Design the upper panel of the removable hood over a slope mower's battery. Warm air has to leave through it. The datum is the middle of its front edge.
- Its sides and rear edge meet a 1.5 mm steel skirt; its front edge is free. The outline is 452 mm wide at the front, 409 mm at the rear (measured to the unrounded corners) and 538 mm long. The skirt's rear corners have a radius of 70 mm but lean with its tail, at 36° to the horizontal, so they meet the flat panel in arcs of an ellipse with half-axes of 70 mm across and 119 mm along.
- An air opening of at least 500 cm² along the middle, beginning no less than 50 mm from the front edge.
- A perforated sheet covers the opening from below, and a solid baffle 18 mm under it keeps rain off the battery. Six M5 screws hold both, at x = ±118, ±103 and ±88 mm, respectively 122, 274 and 426 mm behind the datum. About 2 kg hangs on them.
- The hood is lifted off by hand at every battery change.
- Rain and sun.

The panel is flat, so it can be laser-cut in one piece and welded to the skirt along its sides and rear. DC01 at 1.5 mm matches the skirt's thickness, so the weld heats both edges alike, and it keeps the hood light enough to lift by hand. DC01 rusts in the rain, so the hood is painted after welding, cut edges and holes included.

The opening follows the converging rows of screws. It is 194 mm wide in front, 119 mm at the rear and 383 mm long, about 600 cm². It begins 57 mm behind the front edge, which leaves a full band of sheet there to keep the panel stiff.

Six 5.5 mm holes take the screws from above. They lie well outside the opening, so the perforated sheet is clamped on solid metal all along its sides.

The part in CadQuery (millimetres):

```python
"""Hood top.

x runs across, y to the rear and z up, from the floor under the mower's front axle. The brief's datum, the middle of the
panel's front edge, lies at x = 0, y = 216; the panel reaches from z = 506.5 to 508.
"""

import math
import cadquery as cq


def sin(angle):
    return math.sin(math.radians(angle))


def cos(angle):
    return math.cos(math.radians(angle))


def tan(angle):
    return math.tan(math.radians(angle))


def bearing_of(a, b):
    return math.degrees(math.atan2(b[1] - a[1], b[0] - a[0]))


SIDES = (-1, 1)
M5 = 5.5
HOOD_T = 1.5
HOOD_X = 226
HOOD_Z = 508
SEAM_Y = 212
SEAM_GAP = 3
SEAM_FOOT = (336, 324)
HOOD_TAPER, TAIL_Y, TAIL_SLOPE, TAIL_R = 2.3, 752, 36, 70
VENT = [(-97, 273), (97, 273), (59.5, 656), (-59.5, 656)]
VENT_SCREWS = [(s * x, y) for s in SIDES for x, y in ((118, 338), (103, 490), (88, 642))]

SEAM_SLOPE = bearing_of(SEAM_FOOT, (SEAM_Y, HOOD_Z))
SIDE_NORMAL = cq.Vector(-tan(HOOD_TAPER), 1, 0).cross(cq.Vector(0, cos(SEAM_SLOPE), sin(SEAM_SLOPE))).normalized()
TAIL_NORMAL = cq.Vector(0, sin(TAIL_SLOPE), cos(TAIL_SLOPE))

# The panel's outline at its underside
UNDERSIDE_Z = HOOD_Z - HOOD_T
FRONT_Y = SEAM_Y + SEAM_GAP - HOOD_T / tan(SEAM_SLOPE)
REAR_Y = TAIL_Y + HOOD_T / tan(TAIL_SLOPE)
CORNER = cq.Vector(HOOD_X - (REAR_Y - FRONT_Y) * tan(HOOD_TAPER), REAR_Y, UNDERSIDE_Z)


def tail_body():
    """Half of the rear hood as a solid, below the top panel: flat side and tail, joined by a round corner that leans with the tail."""
    way = SIDE_NORMAL.cross(TAIL_NORMAL).normalized()
    section = cq.Plane(origin=CORNER, xDir=SIDE_NORMAL, normal=way)
    tail = section.toLocalCoords(CORNER + way.cross(TAIL_NORMAL) * 400)
    body = (
        cq.Workplane(section)
        .workplane(offset=-600)
        .polyline([(0, 0), (tail.x, tail.y), (tail.x, -900), (0, -900)])
        .close()
        .extrude(1200)
        .edges(cq.selectors.NearestToPointSelector(CORNER.toTuple()))
        .fillet(TAIL_R)
    )
    half = cq.Workplane("XY", origin=(0, FRONT_Y, UNDERSIDE_Z - 10)).box(300, 600, 10, centered=False)
    return half.intersect(body)


def make_hood_top():
    outline = tail_body().faces(">Z").val()
    top = cq.Workplane(obj=cq.Solid.extrudeLinear(outline, cq.Vector(0, 0, HOOD_T))).mirror("YZ", union=True)
    openings = (
        cq.Workplane("XY", origin=(0, 0, HOOD_Z))
        .polyline(VENT)
        .close()
        .extrude(-HOOD_T)
    )
    screws = (
        cq.Workplane("XY", origin=(0, 0, HOOD_Z))
        .pushPoints(VENT_SCREWS)
        .circle(M5 / 2)
        .extrude(-HOOD_T)
    )
    return top.cut(openings).cut(screws)


result = make_hood_top()
```
